This plate is the underside of a spraying drone's centre frame, 8,000 a year; the datum is the aircraft's centre, x right, y forward. It joins side beams (M5 at x ±143, y −180, −30, 70, 200), cross beams (M5 at x ±120, y −33, 205) and four diagonal arm roots with flat crowns 40 mm wide, ending 320 mm out (M5 at 247 and 302 mm, 6 mm pins at 235 and 286 mm), and each arm's two pins bring 4 kN. It clears a battery bay (x ±128, from y −99 rearward) and the plastic caps that cover the arm roots, all but their crowns, from 291 mm out, admits a tank module's 14 mm pins at x ±143, y −120 and 165, whose spacing varies by 1 mm, and takes 4.2 mm bay screws (±143, −208 and −152), M4 hoop screws (±104, 183 and 205; those at 183 need nuts in the plate), M3 screws (±75, 132 and 186; ±66, 72), 20 mm grommets for hoses (±113, −62) and a cable (−22, −6), and a 14 mm bush for cables (0, 207), all in pesticide mist.

The deck is a tension and shear plate with many holes, so it is 6061-T6 sheet, pierced and blanked in one stroke, tapped M3 and anodised against the mist. At 3.04 mm, each arm pin bears with 2,000 / (6 × 3.04) = 110 MPa, and an M3 thread gets six turns.

The battery notch cuts the path between the rear arms and the middle. A straight edge along the beams would leave 29 mm beside it. The edge therefore slopes out to the rear arms, which leaves about 75 mm at the notch's front, and the notch's corners have a 14 mm radius.

Only the right front module pin has a round hole, 14.4 mm. The right rear one has a slot along y, and the left pins have openings 4 mm wider across and 2 mm longer, so one pin locates, one stops rotation and the others can't bind.

The part in CadQuery (millimetres):

```python
"""Lower deck."""

import math
import cadquery as cq

SIDES = (1, -1)
SHEET = 3.04  # the deck's thickness
ROOT_END = 320
CAP_X = (291, 347)
ROOT_W = 70
ROOT_R = 15
ROOT_SCREWS = (247, 302)
ROOT_PINS = (235, 286)
ROOT_PIN_D = 6
FRAME_X = 158
FRAME_Y = 220
BEAM_LINE = 15
BEAM_X = FRAME_X - BEAM_LINE
BULKHEAD_Y = -48
SIDE_SCREWS, CROSS_SCREWS = (-180, -30, 70, 200), (-120, 120)
GUSSET_Y, NOTCH_R = 20, 14  # the deck carries the rear arms' load round the batteries' notch
CLINCH = {4: (5.4, 7.9), 5: (6.4, 8.7)}  # hole and body of the self-clinching nuts
RISER = (113, -62)  # where the hoses pass the lower deck
PAYLOAD_PORT, SENSOR_PORT = (-22, -6), (0, 207)  # cable holes in the lower deck
BUS_EARS = [(-66, 72), (66, 72)]
HUB_Y = 159
HUB_HOLES = (75, 27)
HOOP_X = 104
HOOP_SCREWS = (183, FRAME_Y - BEAM_LINE)
BAY_LUGS = (-208, -152)
BOSS_Y = (-120, 165)
BOSS_PIN_D = 14
BOSS_FLOAT = 2


def cos(a):
    return math.cos(math.radians(a))


def four(u, v):
    return [(a * u, b * v) for a in SIDES for b in SIDES]


def both(points):
    """The points and their mirror images; in order round an outline."""
    return [*points, *[(-p[0], *p[1:]) for p in reversed(points)]]


def rounded(plane, points):
    """A closed outline through (u, v, corner radius), drawn on a workplane."""
    corners = []
    for before, (u, v, r), after in zip(points[-1:] + points, points, points[1:] + points[:1]):
        corner = cq.Vector(u, v)
        a = (cq.Vector(*before[:2]) - corner).normalized()
        b = (cq.Vector(*after[:2]) - corner).normalized()
        half = a.getAngle(b) / 2
        start = corner + a * (r / math.tan(half))
        middle = corner + (a + b).normalized() * (r / math.sin(half) - r)
        end = corner + b * (r / math.tan(half))
        corners.append([(p.x, p.y) for p in (start, middle, end)])
    path = plane.moveTo(*corners[-1][2])
    for start, middle, end in corners:
        path = path.lineTo(*start).threePointArc(middle, end)
    return path.close()


def oblongs(w, h, centres):
    """Cutters for slots or rounded windows."""
    return (
        cq.Workplane("XY")
        .pushPoints(centres)
        .rect(w, h)
        .extrude(SHEET)
        .edges("|Z")
        .fillet(min(w, h) / 2 - 0.1)
    )


def on_arm(station, across=0):
    """A point of the front right arm, in plan."""
    return (station - across) * cos(45), (station + across) * cos(45)


DECK_SCREWS = both([(BEAM_X, y) for y in SIDE_SCREWS]) + [(x, y) for x in CROSS_SCREWS for y in (BULKHEAD_Y + BEAM_LINE, FRAME_Y - BEAM_LINE)] + four(*on_arm(ROOT_SCREWS[0]))
TUBE_SCREWS = four(*on_arm(ROOT_SCREWS[1]))
DECK_PINS = [p for station in ROOT_PINS for p in four(*on_arm(station))]
HUB_POSTS = [(x, HUB_Y + y) for x, y in four(*HUB_HOLES)]


def deck_outline(notch):
    """The deck reaches out under the flat crowns of the four arm roots; notch is half the cut-out for the batteries."""
    w = ROOT_W / 2 - ROOT_R
    ear = [(*on_arm(ROOT_END, -w), 8), (*on_arm(ROOT_END, w), 8), (FRAME_X, FRAME_X + w / cos(45), 4), (FRAME_X, FRAME_Y, 3)]
    rear = [(x, -y, r) for x, y, r in [*ear[::-1], (*on_arm(CAP_X[0] - 4, -w), 4), (*on_arm(CAP_X[0] - 4, -ROOT_W / 2 - 8), 10)]]
    return both([*notch, *rear, (FRAME_X, GUSSET_Y, 30), (FRAME_X, FRAME_X - w / cos(45), 20), *ear])


seat = BOSS_PIN_D + 0.4
outline = deck_outline([(129, -97, NOTCH_R), (129, -FRAME_Y, 3)])
holes = [
    (5.5, DECK_SCREWS + TUBE_SCREWS),
    (ROOT_PIN_D, DECK_PINS),
    (4.5, both([(BEAM_X, y) for y in BAY_LUGS] + [(HOOP_X, HOOP_SCREWS[1])])),
    (seat, [(BEAM_X, BOSS_Y[1])]),
    (20, [PAYLOAD_PORT, *both([RISER])]),
    (14, [SENSOR_PORT]),
    (CLINCH[4][0], both([(HOOP_X, HOOP_SCREWS[0])])),
    (3, HUB_POSTS + BUS_EARS),  # tapped M3
]

# the sheet hangs from its top face, where the holes start
sheet = rounded(cq.Workplane("XY", origin=(0, 0, SHEET)), outline).extrude(-SHEET)
for d, centres in holes:
    sheet = sheet.pushPoints(centres).hole(d)

sheet = sheet.cut(oblongs(seat, seat + BOSS_FLOAT, [(BEAM_X, BOSS_Y[0])]))
sheet = sheet.cut(oblongs(seat + 2 * BOSS_FLOAT, seat + BOSS_FLOAT, [(-BEAM_X, y) for y in BOSS_Y]))

result = sheet
```
